This is one half of the shell round a robot's upper arm: the front half on the left arm, the rear half on the right. Datum: the centre of the shoulder joint with the arm hanging, x away from the chest, z up, and y from this half toward the other.

- Inside are a servo 44 mm square, a housing 56 × 46 mm, and side plates whose screw heads reach x ±34.2.
- M3 threads: in the servo's face at y −22, at x ±10, z −67; in the housing's, y −23, at x 0, z −132.
- The shoulder's cap is a ball of radius 55.5 about the datum on the side away from the chest. Toward the chest it is a drum about the x axis, which widens from radius 55.5 at x 0 to 58 at x −30. The arm lifts from 0° to 85° under it.
- On the chest side, a guard that moves with this shell needs the space beyond x −30 down to z −64.
- The elbow's cover begins at z −183 and turns ±60°.
- The other half meets it at y 0.

White, indoors, touched by hands only. Two a robot, 40 a year.

The arm has to lift its own shell, so I keep the wall at 2.5 mm. It is sintered in PA12, since neither the shape nor 40 a year suits a mould. The section is a soft oval, 82 to 84 mm wide and up to 88 mm deep over both halves, which clears the plates' screw heads.

Away from the chest, the top edge is cut by a ball of radius 58 about the shoulder. As the arm turns about that same centre, the gap to the ball of the cap stays 2.5 mm through the whole lift. Toward the chest the cut follows the cap's drum, and widens to radius 60.5 at x −30. The gap there is 2.5 mm with the arm hanging, and never less as it lifts. On the chest side the shell is notched beyond x −30 down to z −64 for the guard. The lower end at −181 leaves 2 mm to the elbow's cover.

Three 9 mm posts reach in to the servo and the housing, with screw heads sunk over a 3.5 mm floor. The split edge stops 0.3 mm short of the middle. A fine line runs across the outside at −76.

The part in build123d (millimetres):

```python
"""Front sleeve."""

import math
from collections import namedtuple
from functools import cache
from build123d import *

DECK_TOP = 70
UPPER_ARM = 225
WALL = 3
LIMB_WALL = 2.5


def centred(*rows):
    return tuple((z, -half, half, *rest) for z, half, *rest in rows)


TORSO = centred(
    (1128, 113, -74, 98, 2.7, 2.3, 4), (1180, 109, -75, 100, 2.7, 2.3, 4), (1225, 106, -74, 97, 2.7, 2.3, 4),
    (1280, 100, -70, 94, 2.7, 2.3, 6), (1330, 101, -67, 98, 2.7, 2.3, 10), (1370, 104, -65, 106, 2.7, 2.3, 14),
    (1405, 110, -65, 116, 2.7, 2.3, 20), (1440, 123, -63, 127, 2.6, 2.3, 28), (1465, 145, -60, 133, 2.4, 2.3, 36),
    (1495, 170, -52, 136, 2.2, 2.3, 42), (1524, 179, -36, 135, 2.2, 2.3, 42), (1555, 173, -18, 125, 2.4, 2.3, 42),
    (1576, 150, -8, 112, 2.4, 2.3, 44), (1590, 118, -3, 103, 2.4, 2.3, 46), (1604, 78, 0, 96, 2.3, 2.2, 46))
TORSO_SWELLS = ((0, 1270, 56, 170, 150, 4, 6), (72, 1452, 40, 34, 48, 6, 3), (92, 1228, 16, 36, 22, 5, 2), (50, 1570, 40, 22, 12, 3, 2))
PELVIS = centred(
    (975, 60, -8, 32, 2.6, 2.4, 12), (985, 84, -27, 52, 2.4, 2.4, 12), (1005, 110, -51, 78, 2.3, 2.4, 10),
    (1045, 125, -70, 100, 2.5, 2.4, 8), (1095, 123, -75, 102, 2.7, 2.4, 6), (1142, 112, -77, 98, 2.7, 2.3, 4))
THIGH = (
    (600, 71, 163, -6, 96, 2.2, 2.2, 45), (650, 67, 158, -11, 92, 2.2, 2.2, 41), (700, 62, 154, -20, 90, 2.2, 2.2, 35),
    (750, 55, 151, -31, 91, 2.2, 2.2, 30), (800, 46, 150, -41, 93, 2.2, 2.2, 26), (850, 36, 148, -53, 94, 2.2, 2.2, 20),
    (900, 26, 146, -63, 95, 2.2, 2.2, 15), (950, 18, 141, -68, 96, 2.2, 2.2, 12), (1000, 10, 136, -69, 97, 2.3, 2.3, 10),
    (1050, -10, 130, -69, 98, 2.4, 2.4, 8), (1090, -40, 124, -71, 98, 2.6, 2.4, 6), (1130, -60, 116, -73, 96, 2.7, 2.4, 5))
SHIN = (
    (268, 107, 167, 15, 82, 2.2, 2.2, 48), (310, 106, 166, 14, 83, 2.2, 2.2, 48), (350, 104, 166, 13, 86, 2.1, 2.2, 50),
    (400, 98, 166, 11, 94, 2.0, 2.2, 52), (450, 91, 165, 7, 103, 1.9, 2.2, 55), (500, 83, 166, 1, 108, 1.9, 2.2, 55),
    (550, 75, 166, -5, 105, 1.9, 2.2, 51), (600, 71, 163, -6, 96, 2.2, 2.2, 45), (650, 67, 158, -11, 92, 2.2, 2.2, 41),
    (690, 63, 155, -18, 90, 2.2, 2.2, 36))
FOOT = (
    (70, -39, 39, -168, 80, 2.5, 1.9, -85), (80, -45, 45, -175, 86, 2.5, 1.9, -85), (94, -44, 44, -170, 87, 2.4, 1.9, -78),
    (107, -41, 40, -146, 85, 2.3, 2.0, -55), (120, -39, 36, -112, 80, 2.2, 2.1, -25), (140, -38, 32, -78, 69, 2.1, 2.2, 0),
    (170, -39, 27, -53, 52, 2.1, 2.2, 4), (205, -41, 22, -39, 40, 2.2, 2.2, 2), (236, -41, 19, -34, 35, 2.2, 2.2, 0))
ARCH = (-38, 34, 48, 17)  # on the foot's inner side: y, half length, height, depth
HEAD = centred(
    (1640, 32, -19, 66, 2.1, 2.0, 14), (1660, 42, -26, 80, 2.1, 2.0, 20), (1678, 48, -31, 89, 2.1, 2.1, 24),
    (1702, 53, -37, 96, 2.2, 2.1, 23), (1738, 57, -42, 100, 2.4, 2.1, 22), (1760, 58, -45, 102, 2.4, 2.1, 22),
    (1782, 58, -44, 100, 2.3, 2.1, 22), (1802, 56, -39, 95, 2.3, 2.1, 23), (1822, 50, -28, 85, 2.2, 2.1, 24),
    (1839, 40, -13, 71, 2.1, 2.1, 26), (1851, 26, 4, 54, 2.0, 2.0, 28), (1857, 6, 23, 35, 2.0, 2.0, 29))
HEAD_SWELLS = ((0, 1699, 9, 9, 32, 17, 2), (9, 1696, 6, 6, 9, 5, 2), (27, 1738, 15, 10, 9, -6, 2), (25, 1756, 22, 7, 12, 2, 2),
               (37, 1714, 13, 14, 10, 3, 2), (0, 1679, 16, 9, 8, 2, 2))
FLARE = centred((1604, 78, -1, 97, 2.2, 2.2, 46), (1612, 61, 0, 92, 2, 2.1, 54), (1624, 49, 1, 87, 2, 2, 58), (1638, 42, 1, 84, 2, 2, 48))
SLEEVE = centred((-181, 41, -41, 41, 2, 2, 0), (-150, 42, -43, 43, 2.2, 2.2, 0), (-110, 42, -44, 44, 2.3, 2.3, 0),
                 (-70, 42, -43, 43, 2.3, 2.3, 0), (-15, 41, -41, 41, 2.3, 2.3, 0))
ELBOW = centred((-44, 36, -8, 8, 3, 3, 0), (-39, 43, -21, 21, 3, 3, 0), (-27, 49, -35, 35, 3, 3, 0), (-10, 53, -43, 43, 3, 3, 0),
                (12, 53, -44, 44, 3, 3, 0), (30, 51, -44, 44, 2.8, 2.8, 0), (42, 45, -42, 42, 2.3, 2.3, 0))
CUFF = centred((-217, 29, -30, 30, 2.2, 2.2, 0), (-170, 34, -35, 35, 2.3, 2.3, 0), (-120, 38, -39, 39, 2.4, 2.4, 0),
               (-70, 41, -41, 41, 2.4, 2.4, 0), (-20, 41, -41, 41, 2.4, 2.4, 0))
PALM = ((-97, -15, 7, -39, 39, 4.5, 4.5, 0), (-82, -17, 12, -40, 40, 3.8, 3.8, 0), (-55, -19, 16, -39, 40, 3, 3, 0),
        (-28, -21, 18, -34, 35, 2.6, 2.6, 0), (-12, -22, 20, -27, 28, 2.3, 2.3, 0), (-3, -20, 20, -22, 22, 2.1, 2.1, 0))


def eased(rows, step):
    """Rows at even steps, on curves that pass through the given ones and never overshoot them."""
    gaps = [math.hypot(b[0] - a[0], max(abs(v - u) for u, v in zip(a[1:5], b[1:5]))) for a, b in zip(rows, rows[1:])]
    rates = [[(v - u) / h for u, v in zip(a, b)] for a, b, h in zip(rows, rows[1:], gaps)]
    slopes = [rates[0], *([2 * p * q / (p + q) if p * q > 0 else 0 for p, q in zip(a, b)] for a, b in zip(rates, rates[1:])), rates[-1]]
    count, out = max(round(sum(gaps) / step), 6), []
    for i in range(count + 1):
        s, k = i * sum(gaps) / count, 0
        while k < len(gaps) - 1 and s > gaps[k]:
            s, k = s - gaps[k], k + 1
        t, h = s / gaps[k], gaps[k]
        out.append([(1 + 2 * t) * (1 - t) ** 2 * a + t * (1 - t) ** 2 * h * p + t * t * (3 - 2 * t) * b + t * t * (t - 1) * h * q
                    for a, b, p, q in zip(rows[k], rows[k + 1], slopes[k], slopes[k + 1])])
    return out


def section(row, swells, count, crowd):
    """Points round one row, starting behind; crowd draws them together in front."""
    z, x0, x1, y0, y1, n_front, n_back, mid = row
    points = []
    for k in range(count):
        turn = 2 * math.pi * k / count
        turn += crowd * math.sin(turn)
        across, along = -math.sin(turn), math.cos(turn)
        n = n_back if along > 0 else n_front
        full = (abs(across) ** n + abs(along) ** n) ** (-1 / n)
        x, y = (x0 + x1) / 2 + (x1 - x0) / 2 * full * across, mid + (y1 - mid if along > 0 else mid - y0) * full * along
        for at_x, at_z, wide, below, above, high, steep in swells if along < 0 else ():
            rise = sum(math.exp(-abs((x - c) / wide) ** steep) for c in {at_x, -at_x})
            y -= high * rise * math.exp(-abs((z - at_z) / (above if z > at_z else below)) ** steep) * min(1, 4 * along * along)
        points.append(Vector(x, y, z))
    return points


def arched(point):
    y, long, high, deep = ARCH
    inner = min(max(-point.X / FOOT[0][2], 0), 1)
    return point + Vector(deep * inner * math.exp(-((point.Y - y) / long) ** 2 - ((point.Z - DECK_TOP) / high) ** 2), 0, 0)


FORMS = {  # rows, swells, step between sections, points a section, crowding, closed below, closed above
    "torso": (TORSO, TORSO_SWELLS, 16, 40, 0.3, False, False), "pelvis": (PELVIS, (), 16, 24, 0, True, False),
    "thigh": (THIGH, (), 36, 20, 0, False, False), "shin": (SHIN, (), 32, 16, 0, True, False),
    "foot": (FOOT, (), 14, 48, 0, True, True), "head": (HEAD, HEAD_SWELLS, 6, 40, 0.6, False, True),
    "flare": (FLARE, (), 8, 20, 0, False, False), "sleeve": (SLEEVE, (), 24, 16, 0, False, False),
    "elbow": (ELBOW, (), 9, 24, 0, True, False), "cuff": (CUFF, (), 26, 16, 0, False, False),
    "palm": (PALM, (), 12, 24, 0, True, True)}


@cache
def form(name, depth=0.0):
    """The smooth solid of that name, or what lies depth under its skin; this room runs depth + 1 past an open end."""
    rows, swells, step, count, crowd, closed_below, closed_above = FORMS[name]
    rows = eased(rows, step)
    net = [section(row, swells, count, crowd) for row in rows]
    if depth:
        plain, last = [section(row, (), count, crowd) for row in rows], len(rows) - 1
        outward = lambda i, k: (plain[i][(k + 1) % count] - plain[i][k - 1]).cross(plain[min(i + 1, last)][k] - plain[max(i - 1, 0)][k]).normalized()
        net = [[p - outward(i, k) * depth for k, p in enumerate(ring)] for i, ring in enumerate(net)]
        low, high = rows[0][0] + (depth if closed_below else -1 - abs(depth)), rows[-1][0] - (depth if closed_above else -1 - abs(depth))
        net = [[Vector(p.X, p.Y, low) for p in net[0]], *(ring for ring in net[1:-1] if all(low < p.Z < high for p in ring)),
               [Vector(p.X, p.Y, high) for p in net[-1]]]
    if name == "foot":
        net = [[arched(p) for p in ring] for ring in net]
    return Solid.make_loft([Wire([Edge.make_spline(ring, periodic=True, parameters=list(range(count + 1)))]) for ring in net])


CLEAR = {2: 2.4, 2.5: 2.9, 3: 3.4, 4: 4.5, 5: 5.5, 6: 6.6, 8: 9, 2.2: 2.6, 2.9: 3.4, 3.5: 4}
WELL = {2.2: 5, 2.9: 6.5, 3: 6.5, 4: 8.5}
POST = {2.2: 7, 2.9: 9, 3: 9, 3.5: 10, 4: 12}
FAR = 400
Y = Vector(0, 1, 0)


def both(*points):
    """Each point and its twin across the middle."""
    return [(s * p[0], *p[1:]) for p in points for s in (1, -1)]


def upright(y, points):
    return [(x, y, z) for x, z in points]


def rod(a, b, d):
    return Solid.make_cylinder(d / 2, (Vector(b) - Vector(a)).length, Plane(Vector(a), z_dir=Vector(b) - Vector(a)))


def block(x0, x1, y0, y1, z0, z1):
    return Solid.make_box(abs(x1 - x0), abs(y1 - y0), abs(z1 - z0), Plane((min(x0, x1), min(y0, y1), min(z0, z1))))


def cut(*tools):
    add(list(tools), mode=Mode.SUBTRACT)


def keep(tool):
    add(tool, mode=Mode.INTERSECT)


def shell(name, region, inside=(), wall=WALL):
    """The wall of a form within a region; the posts, ribs and pads that are given stay standing in its room."""
    add(form(name))
    if region:
        keep(region)
    cut(form(name, wall).cut(*inside) if inside else form(name, wall))


def groove(name, *strips):
    """Panel lines, 0.8 deep in the skin of a form."""
    cut(*[strip.cut(form(name, 0.8)) for strip in strips])


def posts(way, points, d):
    """Round posts that start at these points and run that way into the wall."""
    return [rod(p, Vector(p) + way * FAR / 2, d) for p in points]


def wells(way, points, screw, floor):
    """A screw's hole through the end of each post, and the well that its head and the driver go down."""
    cut(*posts(way, points, CLEAR[screw]), *posts(way, [Vector(p) + way * floor for p in points], WELL[screw]))


Servo = namedtuple("Servo", "side length corner horn circle screws thread across end idler pilot")
LARGE = Servo(56, 54, 7, 40, 30, 6, 4, 12, 12, "6001", 8)
MEDIUM = Servo(44, 62, 3, 28, 16, 4, 3, 10, 14, "608", 4)
CHEST_GAP = LARGE.side
TWIST_BLOCK = (CHEST_GAP, 46, 34)
TWIST_OUT = 67
ELBOW_T = 3
ELBOW_REACH = 40
TWIST_FACE = TWIST_OUT + ELBOW_T + ELBOW_REACH - UPPER_ARM  # of the twist servo, from the shoulder
HEAD_SEAM = 0.6
LIMB_FLOOR = 3.5  # under a screw's head


def half_space(way, y=0.0, gap=HEAD_SEAM):
    return block(-FAR, FAR, y + way * gap / 2, way * FAR, -FAR, 2000)


CAP_R = 55.5
CAP_RING = 58
CAP_FACE = -47
CAP_GROOVE = -36
RUN_GAP = 2.5
GUARD_T = 2
GUARD_LOW = -66
SLEEVE_NOTCH = -30
SLEEVE_SCREWS = [*both((MEDIUM.across, TWIST_FACE + MEDIUM.length - MEDIUM.end))]
SLEEVE_LOW_SCREW, SLEEVE_LINE = (0, TWIST_FACE - TWIST_BLOCK[2] / 2), -76


def cap_solid(depth):
    """The shoulder's cap as a full solid: a ball, on a drum toward the chest. A negative depth grows it."""
    r, ring, face = CAP_R - depth, CAP_RING - depth, CAP_FACE + depth
    with BuildSketch(Plane.XZ) as half:
        with BuildLine():
            Polyline((r, 0), (face, 0), (face, ring - 4), (face + 4, ring), (CAP_GROOVE + 6, ring), (0, r))
            CenterArc((0, 0), r, 0, 90)
        make_face()
    return Solid.revolve(half.sketch.face(), 360, Axis.X)


def sleeve_screws():
    return upright(-MEDIUM.side / 2, SLEEVE_SCREWS) + upright(-TWIST_BLOCK[1] / 2, [SLEEVE_LOW_SCREW])


@cache
def make_front_sleeve():
    with BuildPart() as sleeve:
        shell("sleeve", half_space(-1), posts(-Y, sleeve_screws(), POST[3]), LIMB_WALL)
        cut(cap_solid(-RUN_GAP))
        cut(block(-FAR, SLEEVE_NOTCH, -FAR, 0, GUARD_LOW + GUARD_T, 0))
        wells(-Y, sleeve_screws(), 3, LIMB_FLOOR)
        groove("sleeve", block(-FAR, FAR, -FAR, 0, SLEEVE_LINE - 0.5, SLEEVE_LINE + 0.5))
    return sleeve.part


result = make_front_sleeve()
```
